A small pneumatic tyre is fitted to a rim that splits, and this part is the outer half. Datum is the outer face of the inner half's web, on the axle. That half is a cup 152.4 mm across with a 6 mm corner radius, and its web is 3 mm thick. The tyre's outer bead must stop 4 mm inboard of datum; the tyre's flank bulges to 10 mm outboard, and nothing should stand beyond it. Six M4 screws come through the web from inside on a 133 mm circle, each on the same radius as a wheel bolt. Six M8 wheel bolts with heads 14 across and 4.4 high lie on a 92 mm circle, round a 38 mm hub pilot. A 7.7 mm valve stem comes out at radius 58, midway between two bolts, ends 10 mm outboard of datum and needs room for an air chuck. At 1.4 bar the bead pushes outward with 3.8 kN. Mud and stones; 800 a year.

The bead's push sets the flange. It is 176 mm across and 6 mm thick, and a 4 mm lip reaches over the cup's rounded corner, so the bead meets a square face. Between the lip and the thick middle lies a thin ring, 2.6 to 3 mm. The stress is highest at its inner edge, where 3,780 / (π × 147) = 8.2 N per mm at a lever of about 8.5 mm gives 46 MPa in 3 mm, which is modest for 6061-T6.

The middle is 9 mm thick and stays 1 mm inside the tyre's flank. Wells 4.5 mm deep sink the bolt heads below the face, away from stones, and leave 4.5 mm under each head.

The M4 threads are blind and open toward the hub. The screws can be reached only with the wheel off, so nobody splits a rim that is still bolted on. But a wheel that is off can still be full of air, and then these six screws alone hold the halves against 3.8 kN: whoever undoes them has the rim fly apart. So "LET ALL AIR OUT BEFORE UNDOING RIM SCREWS" is lasered into the anodising of the outer face, in letters 4 mm high. They stand on a 127 mm circle, between the bolt wells and the edge, opposite the valve. That face is out of sight while the screws are undone from the hub side, so the inner half's designer is asked to laser the same words, equally high, into the hub side of its web, on a 113 mm circle just inside the screw heads.

It is turned from a slug and drilled from both sides. A 24 mm hole round the valve lets the air chuck in. Anodising keeps paint out of the bolted joint.

The part in OpenSCAD (millimetres):

```openscad
// Rim plate.

$fn = 96;
eps = 0.01;

// [thread, size]
PITCH = [[3, 0.5], [4, 0.7], [5, 0.8], [6, 1], [8, 1.25]];
CLEAR = [[3, 3.4], [4, 4.5], [5, 5.5], [6, 6.6], [8, 9]];
TAP_DRILL = [[3, 2.5], [4, 3.3], [5, 4.2], [6, 5], [8, 6.8]];
TRACK = 566;
HULL_W = 388;
BEAM_T = 12;
BEAM_X = HULL_W / 2 + BEAM_T;  // from the vehicle's middle to the face that carries the wheel drive; HUB_FACE, TYRE_AT and WEB_AT count outward from there
HUB_FACE = 124;
WHEEL_PILOT = 38;
BEAD_D = 152.4;  // 6 inch rim seat
RIM_W = 92;
RIM_D = 176;
RIM_T = 3;
TYRE_AT = TRACK / 2 - BEAM_X;
WEB_AT = HUB_FACE + RIM_T;
WHEEL_FACE_D = 147;
WHEEL_FACE_T = 9;  // lasered on this face: LET ALL AIR OUT BEFORE UNDOING RIM SCREWS
RIM_LIP = TYRE_AT + RIM_W / 2 - WEB_AT;

// [diameter, z, chamfer], up the outside and down the inside
RIM_PLATE = [
    [RIM_D, RIM_LIP, 1],
    [RIM_D, 2, 1],
    [WHEEL_FACE_D + 14, 2, 0],
    [WHEEL_FACE_D, 3, 0],
    [WHEEL_FACE_D, WHEEL_FACE_T, 1],
    [WHEEL_PILOT, WHEEL_FACE_T, 1],
    [WHEEL_PILOT, 0, 0.5],
    [BEAD_D + 0.4, 0, 0],
    [BEAD_D + 0.4, RIM_LIP, 0.5]
];
WHEEL_BOLTS = 92;
WHEEL_WELL = [17, 4.5];
RIM_SCREWS = 133;
RIM_THREAD = 6.2;
VALVE_R = 58;
VALVE_ANGLE = 90;
VALVE_WELL = 24;  // leaves 10 mm of the stem free for an air chuck

function unit(v) = v / norm(v);

// The turned profile as [radius, z], with its chamfers put in.
function broken(profile) =
    let (n = len(profile), loop = [for (p = profile) [p[0] / 2, p[1]]])
    [for (k = [0 : n - 1])
        let (p = loop[k], c = profile[k][2])
        each c > 0
            ? [for (q = [loop[(k + n - 1) % n], loop[(k + 1) % n]]) p + c * unit(q - p)]
            : [p]];

function drill_depth(d, thread) = thread + 1.5 * lookup(d, PITCH) + 0.2;

module bolt_circle(count, across) {
    for (k = [0 : count - 1])
        rotate([0, 0, k * 360 / count])
            translate([across / 2, 0, 0])
                children();
}

// Goes down from z = 0.
module bore(d, depth) {
    translate([0, 0, -depth])
        cylinder(d = d, h = depth + eps);
}

module tapped(d, thread) {
    bore(d, thread);
    bore(lookup(d, TAP_DRILL), drill_depth(d, thread));
}

difference() {
    rotate_extrude($fn = 288)
        polygon(broken(RIM_PLATE));

    translate([0, 0, WHEEL_FACE_T]) {
        bolt_circle(6, WHEEL_BOLTS) {
            bore(lookup(8, CLEAR), WHEEL_FACE_T + eps);
            bore(WHEEL_WELL[0], WHEEL_WELL[1]);
        }
        rotate([0, 0, VALVE_ANGLE])
            translate([VALVE_R, 0, 0])
                bore(VALVE_WELL, WHEEL_FACE_T + eps);
    }

    bolt_circle(6, RIM_SCREWS)
        rotate([180, 0, 0])
            tapped(4, RIM_THREAD);
}
```
